If a lifter fails, two long arms on the squat rack catch the barbell. Each arm hangs on its upright by two hook plates. Datum: the middle of the arm's rear end.

- The hook plates are 6 mm thick and are welded flat to the arm's sides, over the rear 57 mm. They must pass either side of a 40 mm wide upright with a few millimetres to spare, and sit on pegs that end 42.5 mm from its middle.
- A rubber pad, 200 × 41 mm, lies on top from 4 mm in front of the datum. Its barbed studs fit 8 mm holes in a 2 mm wall, at 29, 104 and 179 mm.
- A flat plate that leans out by 10 degrees closes the front end; another closes the rear.
- Load: 1,000 N down, as far out as 198 mm. The arms must also stay elastic when a barbell of 136 kg falls 50 mm onto the pair.
- 20,000 a year.

The upright sets the width. A 50 mm square tube puts the hook plates 50 mm apart, so they clear the 40 mm upright by 5 mm a side, and their outer faces stay 11.5 mm inside the pegs' ends. The tube's flat top, 42 mm between its corner radii, just takes the 41 mm pad.

Under the resting load, strength then comes easily. The moment at the rear end is 1,000 × 0.198 = 198 Nm, on 5.7 cm³ with a 2 mm wall, or 35 MPa even without the hook plates' help. The fall asks for more. Each arm's share of the barbell, 667 N, grows by 1 + √(1 + 2 × 50 / s), where s is how far the weights sink when the barbell lies at rest. A 28 mm bar on arms 1,095 mm apart, with its weights 190 mm outside them, bends about 2 mm by itself. That makes 8.1 times, or 5.4 kN, and 190 MPa at the rear end, against a yield point of 235 MPa. S235 does, and 2 mm is also the wall that the studs need.

The arm is 203 mm long at mid-height. Its front is sawn at 10 degrees, so the end plate lies flat on the cut and gets its lean from it. The top is about 207 mm long and holds the whole pad. Three 8 mm holes are drilled in the top wall only.

The model, in CadQuery:

```python
"""Long arm."""

import math

import cadquery as cq

WALL = 2
TUBE_R = 4  # stock tube has round corners
STUD_HOLE = 8
ARM = 50
LONG_ARM = 203
TIP_LEAN = 10
PAD_Y = 4
LONG_STUDS = (25, 100, 175)


def rounded_bar(w, h, length, radius):
    return cq.Workplane("XZ").rect(w, h).extrude(length).edges("|Y").fillet(radius)


def square_tube(w, h, length, wall=WALL, radius=TUBE_R):
    bore = rounded_bar(w - 2 * wall, h - 2 * wall, length, radius - wall)
    return rounded_bar(w, h, length, radius).cut(bore)


length = LONG_ARM
studs = LONG_STUDS

# waste beyond the leaning tip, drawn from the side
lean = ARM * math.tan(math.radians(TIP_LEAN))
tip = (
    cq.Workplane("YZ")
    .polyline(
        [
            (-length - lean, ARM),
            (-length + lean, -ARM),
            (-length - 2 * ARM, -ARM),
            (-length - 2 * ARM, ARM),
        ]
    )
    .close()
    .extrude(ARM, both=True)
)

# stud holes go through the top wall only
stud_holes = (
    cq.Workplane("XY")
    .pushPoints([(0, -PAD_Y - y) for y in studs])
    .circle(STUD_HOLE / 2)
    .extrude(ARM)
)

result = square_tube(ARM, ARM, length + ARM).cut(tip).cut(stud_holes)
```
